On a pillar jib crane, this piece closes the top of the column, a 241.3 mm tube, and holds the upper end of the 40 mm pin on which the arm turns, 250 mm from the column's axis. The pin pulls on it with 16.4 kN, outward or sideways as the arm swings, and must line up with a second bracket 775 mm below; on the line between pin and column, 47 mm from the pin, a welded-in damper holder of 28 mm diameter pushes up with 2.7 kN. The 290 kg column is stood up by an M16 hoist ring on its axis, the arm's top bush turns 2 mm below the bracket, and 300 a year are made for indoor use.

One flat plate can close the tube, reach the pin and take the hoist ring, so I laser-cut it from 15.88 mm S355. The outline is a pear: an arc of 132 mm radius round the column, an arc of 60 mm round the pin, and their tangents. The large arc overhangs the tube by 11 mm, which gives the weld a ledge.

The worst pull is sideways. At the tube's edge the plate is 203 mm wide and bends in its plane with 16.4 kN x 129 mm / 109 cm³ = 19 MPa. The damper's push bends it upward there with 2.7 kN x 82 mm / 8.5 cm³ = 26 MPa.

The pin's bore is finished in line with the lower bracket after welding, because welding moves both. The damper's hole is 28.4 mm, an easy fit for welding, and leaves 12.8 mm of steel to the pin's bore. The M16 thread runs through the full thickness.

The part in CadQuery (millimetres):

```python
"""Upper bracket."""

import math
import cadquery as cq

PIVOT_OFFSET = 250
WELD_GAP = 0.4  # across a piece that is set into another and welded
EDGE_BREAK = 0.5
BRACKET_T = 15.88
CAP_R = 132
NOSE_R = 60
LIFT_THREAD = 16  # in the cap, for the M16 hoist ring by which the column is stood up
BRACKET_FLARE = math.asin((CAP_R - NOSE_R) / PIVOT_OFFSET)
PIVOT_D = 40
DAMPER_RADIUS = 47
BOSS_SPIGOT = 28


def bracket_outline():
    """Pear shape: an arc round the column, an arc round the pivot, and their tangents."""
    back, side = math.sin(BRACKET_FLARE), math.cos(BRACKET_FLARE)
    cap = [(-CAP_R * back, s * CAP_R * side) for s in (-1, 1)]
    nose = [(-PIVOT_OFFSET - NOSE_R * back, s * NOSE_R * side) for s in (-1, 1)]
    return (
        cq.Workplane("XY")
        .moveTo(*cap[0])
        .threePointArc((CAP_R, 0), cap[1])
        .lineTo(*nose[1])
        .threePointArc((-PIVOT_OFFSET - NOSE_R, 0), nose[0])
        .close()
    )


bracket = (
    bracket_outline()
    .extrude(BRACKET_T)
    .faces(">Z")
    .workplane(origin=(0, 0, BRACKET_T))
    .pushPoints([(-PIVOT_OFFSET, 0)])
    .hole(PIVOT_D)  # H8, bored in line with the lower bracket after welding
    .pushPoints([(DAMPER_RADIUS - PIVOT_OFFSET, 0)])
    .hole(BOSS_SPIGOT + WELD_GAP)
    .pushPoints([(0, 0)])  # lifting point
    .cskHole(LIFT_THREAD, LIFT_THREAD + 2 * EDGE_BREAK, 90)
)

result = bracket
```
